This gear turns the rear wheel of a robotic mower, 100° each way. Heights are from the underside of its teeth. It is driven by a steel pinion with 17 teeth of module 1.5, 8 mm wide, 51 mm from the steering axis. It drives a brass sleeve, 20 mm in diameter with flats 18 mm apart, and rests at −4 mm on a bearing's inner ring, 23.8 mm across; the outer ring must stay free.

Steering takes 2.7 N m, 5 at stall. Two fixed stops, 119° round the axis either side of a Hall sensor, reach out to a radius of 33 mm and up to −1 mm. The sensor, with its top at −10 mm and 26.5 mm from the axis, must find a 10 × 3 ring magnet when the wheel points straight. When the mower is lifted, a 48 mm washer drops onto the gear at +8 mm with about 17 N. It runs dry inside a closed housing; 30,000 a year.

The centre distance fixes the ratio: 2 × 51 / 1.5 − 17 = 51 teeth, a reduction of three. Acetal runs dry against steel and moulds its teeth to size.

At stall the tooth force is 5 N m / 38.25 mm = 131 N. Over an 8 mm face that gives 131 / (8 × 1.5 × 0.41) = 27 MPa at the root, under half of acetal's yield strength.

The hub's bore is 0.2 mm smaller than the sleeve, both across the round and across the flats, so it presses on without play while the flats carry the torque. The hub's foot is 23.4 mm across and touches only the inner ring.

One lug at 26.5 mm does two jobs. It reaches down to −5 mm, so it overlaps the stops by 4 mm, and it carries the magnet on its end, 2 mm above the sensor. A 3 mm web at the top gives the washer a flat landing. Six ribs below it stiffen the gear without thick sections that would sink and distort the teeth.

CAD program (build123d, mm):

```python
"""Steering gear."""

import math
from build123d import *

def tan(degrees):
    return math.tan(math.radians(degrees))


def polar(r, degrees, about=(0, 0)):
    return about[0] + r * math.cos(math.radians(degrees)), about[1] + r * math.sin(math.radians(degrees))


def oblong(x0, x1, y0, y1):
    return [(x0, y0), (x1, y0), (x1, y1), (x0, y1)]


def centred(size, at=(0, 0)):
    return oblong(at[0] - size[0] / 2, at[0] + size[0] / 2, at[1] - size[1] / 2, at[1] + size[1] / 2)


WALL = 3
RIB = 2.2
DRAFT = 0.75
PIN_DRAFT = 0.6
BIG, SMALL = 4.2, 2.9  # thread-forming screws
PILOT = {BIG: 3.3, SMALL: 2.3}
SLEEVE_D = 20
SLEEVE_FLATS = 18
BEARING_Z, GEAR_Z, GEAR_FACE = (165, 179), 190, 8
GEAR_SEAT = BEARING_Z[1] + 7
MODULE = 1.5
GEAR_TEETH = 51
GEAR_LUG_R, GEAR_LUG_Z = 26.5, 185  # it meets the hard stops, and carries the magnet for straight ahead


def outline(corners, r=0, grow=0):
    """A polygon (x, y[, radius]) with rounded corners, offset outward by grow."""
    if sum(a[0] * b[1] - a[1] * b[0] for a, b in zip(corners, [*corners[1:], corners[0]])) < 0:
        corners = corners[::-1]
    points, turns = [Vector(c[0], c[1]) for c in corners], []
    for k, corner in enumerate(corners):
        u, v = (points[k] - points[k - 1]).normalized(), (points[(k + 1) % len(points)] - points[k]).normalized()
        tip = points[k] + Vector(u.Y + v.Y, -u.X - v.X) / (1 + u.dot(v)) * grow
        radius, half = corner[2] if len(corner) > 2 else r, math.acos(u.dot(v)) / 2
        radius = radius and max(radius + math.copysign(1, u.cross(v).Z) * grow, 0.3)
        reach = radius * math.tan(half)
        turns.append((tip - u * reach, tip + (v - u).normalized() * radius * (1 / math.cos(half) - 1), tip + v * reach))
    edges = []
    for turn, following in zip(turns, [*turns[1:], turns[0]]):
        if (turn[2] - turn[0]).length > 1e-6:
            edges.append(Edge.make_three_point_arc(*turn))
        if (following[0] - turn[2]).length > 1e-6:
            edges.append(Edge.make_line(turn[2], following[0]))
    return Wire(edges)


def prism(corners, z0, z1, r=0, grow=0, draft=0, on=Plane.XY):
    """An outline extruded from z0, where its size holds, to z1; draft narrows it on the way."""
    if not draft:
        return Solid.extrude(on.offset(z0) * Face(outline(corners, r, grow)), on.z_dir * (z1 - z0))
    ends = [(z0, grow), (z1, grow - abs(z1 - z0) * tan(draft))]
    return Solid.make_loft([on.offset(z) * outline(corners, r, g) for z, g in ends], ruled=True)


def rod(d, z0, z1, at=(0, 0), draft=0, on=Plane.XY):
    """A cylinder from z0, where its size holds, to z1; draft narrows it on the way."""
    foot = Plane(on.from_local_coords((at[0], at[1], z0)), x_dir=on.x_dir, z_dir=on.z_dir * math.copysign(1, z1 - z0))
    if not draft:
        return Solid.make_cylinder(d / 2, abs(z1 - z0), foot)
    return Solid.make_cone(d / 2, d / 2 - abs(z1 - z0) * tan(draft), abs(z1 - z0), foot)


def turned(profile):
    """A profile (radius, z) revolved about z."""
    return Solid.revolve(Face(Wire.make_polygon([(r, 0, z) for r, z in profile])), 360, Axis.Z)


def rib(a, b, root, tip, t=RIB):
    across = Vector(a[1] - b[1], b[0] - a[0]).normalized() * t / 2
    corners = [Vector(*a) - across, Vector(*b) - across, Vector(*b) + across, Vector(*a) + across]
    return prism([(c.X, c.Y) for c in corners], root, tip, draft=PIN_DRAFT)


def pilot(screw, at, mouth, floor, on=Plane.XY):
    return rod(PILOT[screw], mouth, floor, at, PIN_DRAFT, on)


def two_flats(d, flats, z0, z1, draft=0):
    return rod(d, z0, z1, draft=draft) & prism(centred((flats, 2 * d)), z0, z1, draft=draft)


def cut(*tools):
    add(tools, mode=Mode.SUBTRACT)


def spur_teeth(teeth, backlash=0.25):
    """Involute outline, 20 degrees, with a tooth on +x."""
    pitch, edges = MODULE * teeth / 2, []
    base, root, tip = pitch * math.cos(math.radians(20)), pitch - 1.25 * MODULE, pitch + MODULE
    roll = lambda r: math.degrees(math.tan(a := math.acos(min(base / r, 1))) - a)
    half = lambda r: 90 / teeth - math.degrees(backlash / 4 / pitch) + roll(pitch) - roll(r)
    start = max(root, base)
    radii = [start, (start + tip) / 2, tip]
    for k in range(teeth):
        a, following = k * 360 / teeth, (k + 1) * 360 / teeth
        rising, falling = [polar(r, a - half(r)) for r in radii], [polar(r, a + half(r)) for r in reversed(radii)]
        gap = [falling[-1], *([polar(root, a + half(root) + 0.6), polar(root, following - half(root) - 0.6)] if root < base else []), polar(start, following - half(start))]
        edges += [Edge.make_three_point_arc(*rising), Edge.make_line(rising[-1], falling[0]), Edge.make_three_point_arc(*falling), *Wire.make_polygon(gap, close=False).edges()]
    return Face(Wire(edges))


hub, lug_end = GEAR_SEAT - GEAR_Z, GEAR_LUG_Z - GEAR_Z
with BuildPart() as gear:
    extrude(Rot(0, 0, 90) * spur_teeth(GEAR_TEETH), GEAR_FACE, dir=(0, 0, 1))
    cut(rod(66.6, 0, GEAR_FACE - WALL, draft=2))
    add([turned([(0, hub), (11.7, hub), (12.6, hub + 1), (12.75, GEAR_FACE - 1), (0, GEAR_FACE - 1)]), rod(10.6, lug_end, GEAR_FACE - 1, (0, GEAR_LUG_R), -DRAFT)])
    with PolarLocations(0, 6):
        add(rib((11.5, 0), (34, 0), GEAR_FACE - 1, 1))
    cut(two_flats(SLEEVE_D - 0.2, SLEEVE_FLATS - 0.2, hub, GEAR_FACE), pilot(SMALL, (0, GEAR_LUG_R), lug_end, GEAR_FACE - WALL))

result = gear.part
```
